Centre block of the yoke that rolls a camera. Datum: the roll axis, at the face of the motor axle behind it.
- Axle: nose 35 mm in diameter, four M4 threads on a 25.5 mm circle, a 3 mm dowel 12.75 mm straight above the axis, midway between two of them, and a 16 mm bore with a 4 mm cable and the camera's 3 mm safety cord in it.
- Tubes: 19.05 mm in diameter, two to each side, 18 mm above and below the axis and 13 mm ahead of the face. Their inner ends lie 34 mm from the axis.
- Cable and cord must pass from the axle into the lower tubes, one to each side, and stay within reach.
- An M8 locking plunger points backward 42 mm above the axis; a 6 mm stop pin does so 23.5 mm below it. Both reach into a fixed column, whose front lies 3 mm behind the datum.
- Loads: 26 N m of bending from the camera ahead, 8 N m of roll torque.
- Outdoors. 40 a year.

Four tubes and an axle meet here at right angles, so I mill one block of aluminium 6061-T6, 108 x 62 x 30 mm. The 108 mm gives each tube a socket 20 mm deep. Sockets are 19.2 mm wide for the bond, and 4 mm holes from top and bottom pin each tube as well.

The front is pocketed 20 mm deep, 60 mm wide, which leaves a 10 mm floor and 4 mm behind each socket. Cable and cord enter through a 14 mm hole in the floor and leave through 14 mm ways into the lower tubes. Sharp edges there would chafe the cable and the safety cord, so both ends of the hole and of each way are rounded to 1 mm. In the pocket the ways lie 3 mm deep in the floor, and slope up out of it at 30°, since a step would chafe too. Two M3 threads hold a lid.

At the back, a 2 mm recess centres the axle's nose. The four M4 screws bear on the floor. Under 26 N m, prying about the nose's lower edge, the upper two see about 440 N each.

A lug 10 mm thick rises above the block for the plunger, so the whole block needn't be that tall. The stop pin is pressed into the floor.

CAD program (FreeCAD, mm):

```python
"""Yoke hub. x across the yoke, y up, z forward from its rear face, which lies 2 behind the axle's face."""

import math
import FreeCAD as App
import Part
from FreeCAD import Vector

AXLE, SCREW, OUTPUT_PCD = 35, 4, 25.5
PILOT = 2
STOP_PIN = 6
ROLL_STOP_R = 23.5
PLUNGER_THREAD = 10
ROLL_LOCK_R = 42
YOKE_TUBES = (-18, 18)
YOKE_TUBE = 19.05
YOKE_H, SOCKET, BOND = 62, 20, 0.15
TUBE_PIN, TUBE_PIN_L = 4, 26
HUB_HALF, HUB_T, HUB_FLOOR = 54, 30, 10
HUB_LID_SCREWS = [(-40, 0), (40, 0)]
PITCH = {2.5: 0.45, 3: 0.5, 4: 0.7, 5: 0.8, 6: 1, 8: 1.25}
CLEAR = {2.5: 2.9, 3: 3.4, 4: 4.5, 5: 5.5, 6: 6.6}
X, Y, Z = Vector(1, 0, 0), Vector(0, 1, 0), Vector(0, 0, 1)


def at(x, y, z, axis=Z, across=None):
    """A place whose z points along axis."""
    if across is None:
        across = Y if abs(axis.x) > 0.9 else X
    return App.Placement(Vector(x, y, z), App.Rotation(across, axis.cross(across), axis, "ZXY"))


def on(points, z, axis=Z):
    return [at(x, y, z, axis) for x, y in points]


def ring(pcd, count, start=0):
    turns = [math.radians(start + k * 360 / count) for k in range(count)]
    return [(pcd / 2 * math.cos(t), pcd / 2 * math.sin(t)) for t in turns]


def profile(*corners):
    """Half section of a round piece, from corners (diameter, z)."""
    points = [Vector(d / 2, 0, z) for d, z in corners]
    return Part.Face(Part.makePolygon(points + points[:1]))


def sink(places, *corners):
    """Round hollows, one below each place; corners are (diameter, depth), from the mouth down."""
    section = profile((0, 0), *[(d, -depth) for d, depth in corners], (0, -corners[-1][1]))
    hollow = section.revolve(Vector(0, 0, 0), Z, 360)
    return [hollow.transformed(place.toMatrix()) for place in places]


def drill(places, d, depth, lead=0):
    return sink(places, *([(d + 2 * lead, 0), (d, lead)] if lead else [(d, 0)]), (d, depth))


def rounded(d, length, r=1):
    """Corners for sink, of a hole whose two mouths are rounded for a cable. Each radius is drawn as three flats."""
    turns = [math.radians(t) for t in (0, 30, 60, 90)]
    mouth = [(d + 2 * r * (1 - math.sin(t)), r * (1 - math.cos(t))) for t in turns]
    return mouth + [(width, length - depth) for width, depth in mouth[::-1]]


def tap(places, screw, depth, blind=True):
    core = screw - PITCH[screw]
    return sink(places, (screw, 0), (screw, depth), *([(core, depth), (core, depth + 3 * PITCH[screw])] if blind else []))


def slab(z, width, height, depth, r):
    box = Part.makeBox(width, height, depth, Vector(-width / 2, -height / 2, z))
    upright = [e for e in box.Edges if abs(e.Vertexes[0].Z - e.Vertexes[1].Z) > depth / 2]
    return box.makeFillet(r, upright)


def lug(half, top, r, corner):
    """Outline of the lug round the roll lock, on a foot that lies within the hub."""
    foot, bend = r + corner, corner * math.sqrt(0.5)
    neck = top + corner
    right = Part.Arc(Vector(foot, top, 0), Vector(foot - bend, neck - bend, 0), Vector(r, neck, 0))
    end = Part.Arc(Vector(r, ROLL_LOCK_R, 0), Vector(0, ROLL_LOCK_R + r, 0), Vector(-r, ROLL_LOCK_R, 0))
    left = Part.Arc(Vector(-r, neck, 0), Vector(-foot + bend, neck - bend, 0), Vector(-foot, top, 0))
    base = Part.makePolygon([
        Vector(-foot, top, 0), Vector(-half, top, 0), Vector(-half, 0, 0),
        Vector(half, 0, 0), Vector(half, top, 0), Vector(foot, top, 0),
    ])
    return Part.Face(Part.Wire([
        right.toShape(),
        Part.makeLine(Vector(r, neck, 0), Vector(r, ROLL_LOCK_R, 0)),
        end.toShape(),
        Part.makeLine(Vector(-r, ROLL_LOCK_R, 0), Vector(-r, neck, 0)),
        left.toShape(),
    ] + base.Edges))


def rim(part, end=-1):
    """The outer edges of the top (or, with end 0, the bottom) face."""
    return sorted(part.Faces, key=lambda f: f.CenterOfMass.z)[end].OuterWire.Edges


def axle_seat(place, depth=PILOT):
    """The pilot and dowel hole with which a link sits on a hollow axle."""
    return drill([place], AXLE, depth, 0.4) + drill([place * at(OUTPUT_PCD / 2, 0, -depth)], 3.03, 3.5)


def tube_sockets(mouth):
    """Two sockets, one each side of mouth along its x, into which tubes are bonded and pinned."""
    places = [mouth * at(x, 0, 0) for x in YOKE_TUBES]
    pins = [mouth * at(side * YOKE_H / 2, 0, -SOCKET / 2, X * side) for side in (-1, 1)]
    return drill(places, YOKE_TUBE + BOND, SOCKET, 0.5) + drill(pins, TUBE_PIN, TUBE_PIN_L + 1)


part = slab(0, 2 * HUB_HALF, YOKE_H, HUB_T, 2)
part = part.fuse(lug(HUB_HALF / 2, YOKE_H / 2, 9, 7).extrude(Z * PLUNGER_THREAD)).removeSplitter()
part = part.makeChamfer(1.5, rim(part) + rim(part, 0))

hollows = [slab(HUB_FLOOR, 60, YOKE_H - 8, HUB_T, 5)]
hollows += axle_seat(at(0, 0, 0, Z * -1, Y))
hollows += sink([at(0, 0, HUB_FLOOR)], *rounded(14, HUB_FLOOR - PILOT))
hollows += drill(on(ring(OUTPUT_PCD, 4, 45), HUB_FLOOR), CLEAR[SCREW], HUB_FLOOR)
for side in (-1, 1):
    hollows += tube_sockets(at(side * HUB_HALF, 0, HUB_T / 2, X * side))
    # The cable way: through the 4 mm wall behind the socket, then sloping up out of the pocket's floor
    hollows += sink([at(side * (HUB_HALF - SOCKET), YOKE_TUBES[0], HUB_T / 2, X * side)], *rounded(14, 4), (16, 7), (8, 14))
hollows += tap([at(0, ROLL_LOCK_R, 0, Z * -1)], 8, PLUNGER_THREAD, blind=False)
hollows += drill([at(0, -ROLL_STOP_R, 0, Z * -1)], STOP_PIN - 0.02, HUB_FLOOR, 0.3)
hollows += tap(on(HUB_LID_SCREWS, HUB_T), 3, 8)

for hollow in hollows:
    part = part.cut(hollow)

result = part.removeSplitter()
Part.show(result)
```
